Requirements for the lid of a motor's terminal box, opened by electricians and hosed down in use (IP65). Datum: the box's rim, measured from its middle, z up.

- Rim: 212 x 194 mm, corner radius 12 mm, 5.9 mm wide.
- M5 threads, 13 mm deep, at (±97.5, ±88.5), in 14 mm bosses; heads must not stand proud.
- A soft foam gasket, 3 mm thick, lies on the rim and passes inside the screws. It wants to be pressed to 2 mm, however hard the screws are tightened.
- Jets must not strike the gasket directly.
- On one side, cable glands reach up to 4.5 mm below the rim.
- The lid may rise 16 mm above the rim.
- The motor needs 2,000 a year.

Die-cast A380 gives a stiff lid with its bosses and skirt in one piece, to match a yearly run of 2,000, and paint covers it.

The screws must not decide how far the foam is pressed. So the lid stands on the box at its four corners, and the rest of its sealing face lies 2 mm higher. The contacts begin 3.8 mm inside each screw, and the gasket passes within them.

A skirt hangs outside the rim and shields the gasket from jets. It laps the box by 4 mm, which leaves 0.5 mm over the glands, and has 0.6 to 1 mm of play.

Above the skirt the lid steps in and rises to 15.5 mm over the rim, with a 3 mm top. The 17 mm corner bosses hold sinks 6 mm deep, so the 5 mm screw heads end 1 mm below the top. An M5 x 20 then has 10.5 mm of thread in the box.

CAD program (FreeCAD, mm):

```python
"""Box lid. z = 0 is the skirt's lower edge; the box's rim lies at z = SKIRT_LAP."""

import math
import FreeCAD as App
import Part
from FreeCAD import Vector

CLEARANCE = {3: 3.4, 4: 4.5, 5: 5.5, 6: 6.6, 8: 9.0, 12: 13.5}
BOX_W, BOX_L, BOX_H, BOX_ROUND, BOX_DRAFT = 212, 194, 84, 12, 2.5
BOX_FLOOR, BOX_BEVEL, BOX_WALL, CORE_DRAFT = 12, 4, 4.5, 1.3
LID_SCREWS = (195, 177)
LID_BOSS_D = 17
LID_GASKET_SET = 2
LID_STOP_R = 3.8
SKIRT_OUT, SKIRT_H, SKIRT_LAP, SKIRT_PLAY, LID_H, LID_WALL, LID_SINK_D, LID_SINK = 3.5, 8, 4, 0.6, 19.5, 3, 10, 6


def corners(width, length):
    return [(-width / 2, -length / 2), (width / 2, -length / 2), (width / 2, length / 2), (-width / 2, length / 2)]


def lean(height, angle):
    return height * math.tan(math.radians(angle))


def slab(width, length, radius, z):
    """A rounded rectangle at the height z."""
    centres = corners(width - 2 * radius, length - 2 * radius)
    arcs = [
        Part.makeCircle(radius, Vector(x, y, z), Vector(0, 0, 1), start, start + 90)
        for (x, y), start in zip(centres, (180, 270, 0, 90))
    ]
    edges = []
    for arc, following in zip(arcs, arcs[1:] + arcs[:1]):
        start = arc.valueAt(arc.LastParameter)
        end = following.valueAt(following.FirstParameter)
        edges += [arc, Part.makeLine(start, end)]
    return Part.Wire(edges)


BOX_NARROW = lean(BOX_H - BOX_FLOOR - BOX_BEVEL, BOX_DRAFT)  # each wall leans in by this, down to the bevel
RIM_W = BOX_NARROW + BOX_WALL - lean(BOX_H - BOX_FLOOR - BOX_WALL, CORE_DRAFT)
LID_SEAT = SKIRT_LAP + LID_GASKET_SET


def lid_slab(inset, z):
    return slab(BOX_W - 2 * inset, BOX_L - 2 * inset, BOX_ROUND - inset, z)


def lid_stops(radius):
    """The four corners, from radius inside each screw outward, where the lid stands on the box; the gasket passes inside them."""
    stop = Part.Face(slab(2 * BOX_ROUND, 2 * BOX_ROUND, radius, SKIRT_LAP)).extrude(Vector(0, 0, LID_GASKET_SET))
    places = corners(*(span + 2 * (BOX_ROUND - radius) for span in LID_SCREWS))
    return [stop.translated(Vector(x, y, 0)) for x, y in places]


def lid_room():
    room = Part.makeLoft([lid_slab(-SKIRT_PLAY - 0.4, 0), lid_slab(-SKIRT_PLAY, LID_SEAT)], True, True)
    room = room.cut(lid_stops(LID_STOP_R))
    upper = Part.makeLoft([lid_slab(RIM_W, LID_SEAT), lid_slab(RIM_W + 1, LID_H - LID_WALL)], True, True)
    return room.fuse(upper).removeSplitter()


def screw_cones(bottom_radius, top_radius, height, z):
    """A cone at each screw, standing on the height z."""
    return [Part.makeCone(bottom_radius, top_radius, height, Vector(x, y, z)) for x, y in corners(*LID_SCREWS)]


def fillet_top(shape, z, radius):
    return shape.makeFillet(radius, [e for e in shape.Edges if abs(e.CenterOfMass.z - z) < 1e-4])


lid = Part.makeLoft([lid_slab(-SKIRT_OUT, 0), lid_slab(0.3 - SKIRT_OUT, SKIRT_H)], True, True)
lid = fillet_top(lid, SKIRT_H, 2)
lid = lid.fuse(Part.makeLoft([lid_slab(1.5, SKIRT_H), lid_slab(3, LID_H)], True, True)).removeSplitter()
lid = fillet_top(lid, LID_H, 1.5)
lid = lid.fuse(screw_cones(LID_BOSS_D / 2 + 0.2, LID_BOSS_D / 2 - 0.3, LID_H - SKIRT_H, SKIRT_H)).removeSplitter()
lid = lid.cut(lid_room())
lid = lid.fuse(screw_cones(LID_BOSS_D / 2 - 1.2, LID_BOSS_D / 2 - 0.5, LID_H - LID_SEAT - 1, LID_SEAT)).removeSplitter()
lid = lid.cut(screw_cones(CLEARANCE[5] / 2, CLEARANCE[5] / 2 + 0.45, LID_H - LID_SINK - LID_SEAT, LID_SEAT))
lid = lid.cut(screw_cones(CLEARANCE[5] / 2 + 0.1, CLEARANCE[5] / 2, LID_GASKET_SET, SKIRT_LAP))
lid = lid.cut(screw_cones(LID_SINK_D / 2, LID_SINK_D / 2 + 0.4, LID_SINK, LID_H - LID_SINK))

result = lid.removeSplitter()
Part.show(result)
```
